An encoder with its own bearings has to follow a motor shaft without rotary play at up to 4,500 rpm. The shaft's end is 16 mm across and the encoder's hub 15 mm; each has a slot 3.2 mm wide and 3.2 mm deep across its face, and the two slots stand at 90° to each other. The faces are 3.6 mm apart, give or take 0.5 mm, and the axes may be up to 0.5 mm out of line, which must not load the encoder's bearings. Only the encoder's drag has to be carried, at up to 115 °C. The encoder is plugged on blind, and 12,000 sets are built a year.

Slots at 90° suit a cross coupling: a disc with a tongue on each face, which slides along one slot and then the other, and so takes up the offset. I mould it in PPSU, which stays springy at 115 °C and slides on steel with a little grease.

A solid tongue would either rattle or jam. So each tongue is cut back to a pair of ears at either end, 2 mm long and parted by a 1 mm slit. Across the pair they measure 3.24 mm in a 3.2 mm slot, and they press lightly on both flanks.

The disc is 16 mm across and 2 mm thick, which leaves 0.8 mm to each face. The ears are 3 mm high. They never reach a slot's floor, and with the widest gap the shallower pair still enters 0.9 mm.

The tongues are 14 mm long, inside both diameters. Chamfers of 0.3 mm on the ears' tips help them find the slot.

CAD program (CadQuery, mm):

```python
"""Coupling disc. A cross coupling: one tongue for the shaft, one across it for the encoder. Each is a pair of ears at either end, which spring lightly against the slot's flanks."""

import cadquery as cq

TAIL_D = 16
TONGUE_W = 3.2
TONGUE_SLOT = 3.2
DISC_T = 2
TONGUE_SLIT = 1
TONGUE_LEN, TONGUE_EAR, TONGUE_GRIP = 14, 2, 0.04  # the ears are greased, and the mould is tuned to hold their width to +-0.02

tongue = (
    cq.Workplane("XY", origin=(0, 0, DISC_T / 2))
    .rect(TONGUE_LEN, TONGUE_W + TONGUE_GRIP)
    .extrude(TONGUE_SLOT - 0.2)
    .edges("|Z")
    .fillet(0.5)
    .faces(">Z")
    .edges()
    .chamfer(0.3)
    .cut(cq.Workplane("XY").box(TAIL_D, TONGUE_SLIT, TAIL_D))
    .cut(cq.Workplane("XY").box(TONGUE_LEN - 2 * TONGUE_EAR, 2 * TONGUE_W, TAIL_D))  # leaves the ears
)

disc = (
    cq.Workplane("XY", origin=(0, 0, -DISC_T / 2))
    .circle(TAIL_D / 2)
    .extrude(DISC_T)
    .union(tongue.mirror("XY"))
    .union(tongue.rotate((0, 0, 0), (0, 0, 1), 90))
)

result = disc
```
